Children's toys must keep their cells behind a fastener that needs a tool and cannot get lost, and this cover does that under a stunt car, 200,000 times a year. With z up from the car's underside and y forward from the rear axle, the opening is 55.2 mm wide from y −13.1 to 45.1, with side room up to z 9.4; behind its rear edge is a ledge 2.1 mm deep with its top at z 1.2, and in front a recess 8.8 mm wide and 3.6 mm deep leads to an M2.5 nut on x 0, y 49.4, for an 8 mm screw with a 5 mm head and a shank waisted to 1.85 mm over 4.5 mm. The 85 g battery above it ends at y 42.6 and presses down with 10 N in a hard landing.

One screw at the front means the rear edge has to hook in. Three tongues, each 12 mm wide, reach 2 mm over the ledge, and the cover swings shut about them.

It is moulded in ABS with a 1.3 mm plate. A plate that thin over a 55 mm opening would sag under the battery, so flanges 8 mm high and 1.2 mm thick run along both sides and the front. The side flanges slope down toward the rear, where the tongues carry the plate; square ends would clear the opening too, since they move forward as the cover swings open. What makes room for the swing is the bevel under the plate's rear edge, 1 mm over the plate's thickness: without it that edge would strike the ledge after about 12°.

The screw passes a 2.1 mm collar. Its M2.5 thread is driven through once, after which the 1.85 mm waist slides freely and the thread cannot fall back. A 5.5 mm well sinks the head. Three shallow grooves give the thumb a grip.

The model, in CadQuery:

```python
"""Battery cover."""

import cadquery as cq

DRAFT = 1
RIB_DRAFT = 0.6
RUN = 0.2
BAY_REAR = -13.1
BAY_FRONT = 45.4
COVER_T = 1.3
CELL_D = 14.5
WRAP = 0.1
PACK_Y, PACK_HALF = 13.5, 2 * CELL_D + WRAP
COVER_HALF, FLANGE_T, FLANGE_H = 27.4, 1.2, 8
TONGUE_X = (-19, 0, 19)
TONGUE_W = 12
TONGUE_REACH = 2
COVER_SCREW_Y, COVER_TAB_W, COVER_TAB_H = 49.4, 8, 3.6
COVER_COLLAR = 2.1


def level(z):
    """Plane for (x, y), facing up."""
    return cq.Workplane("XY", origin=(0, 0, z))


def along(x):
    """Plane for (y, z), facing right."""
    return cq.Workplane("YZ", origin=(x, 0, 0))


def both_sides(half):
    return [*half, *[(-u, v) for u, v in reversed(half) if u]]


def make_battery_cover():
    """A tray, stiffened by flanges on three sides, that swings shut about its three tongues."""
    rear, front, tip = BAY_REAR + 0.25, PACK_Y + PACK_HALF + RUN + FLANGE_T, BAY_REAR - TONGUE_REACH
    inner, top, edge = COVER_HALF - FLANGE_T, COVER_T + FLANGE_H, BAY_FRONT - 0.5
    flanges = [(inner, front - FLANGE_T), (inner, rear + 1), (COVER_HALF, rear + 1), (COVER_HALF, front)]
    tongue = [(tip, COVER_T), (tip, COVER_T + 0.9), (tip + 0.4, 2 * COVER_T), (rear + 0.2, 2 * COVER_T), (rear + 2, COVER_T)]

    cover = level(COVER_T).polyline(both_sides(flanges)).close().extrude(FLANGE_H, taper=RIB_DRAFT)
    cover = cover.cut(
        along(0)
        .polyline([(rear + 1, COVER_T), (rear + 9, top), (rear, top), (rear, COVER_T)])
        .close()
        .extrude(COVER_HALF, both=True)
    )
    cover = cover.union(
        along(0)
        .polyline([(rear + 1, 0), (edge, 0), (edge, COVER_T), (rear, COVER_T)])
        .close()
        .extrude(COVER_HALF, both=True)
    )
    for x in TONGUE_X:
        cover = cover.union(along(x).polyline(tongue).close().extrude(TONGUE_W / 2, both=True))

    def tab(z):
        r = COVER_TAB_W / 2
        return (
            level(z)
            .moveTo(-r, front - 0.6)
            .lineTo(r, front - 0.6)
            .lineTo(r, COVER_SCREW_Y)
            .threePointArc((0, COVER_SCREW_Y + r), (-r, COVER_SCREW_Y))
            .close()
        )

    cover = cover.union(tab(0).extrude(COVER_T))
    cover = cover.union(tab(COVER_T).extrude(COVER_TAB_H - COVER_T, taper=DRAFT))

    # thumb grip
    cover = cover.cut(
        level(0)
        .pushPoints([(0, front - 4 - 2.5 * k) for k in range(3)])
        .box(16, 1.2, 0.3, centered=(True, True, False))
    )

    screw = level(0).center(0, COVER_SCREW_Y)
    cover = cover.cut(screw.circle(5.5 / 2).extrude(COVER_TAB_H - COVER_T, taper=DRAFT, combine=False))
    # smaller than the screw's thread, which is driven through it once
    cover = cover.cut(level(0).center(0, COVER_SCREW_Y).circle(COVER_COLLAR / 2).extrude(COVER_TAB_H))
    return cover


result = make_battery_cover()
```
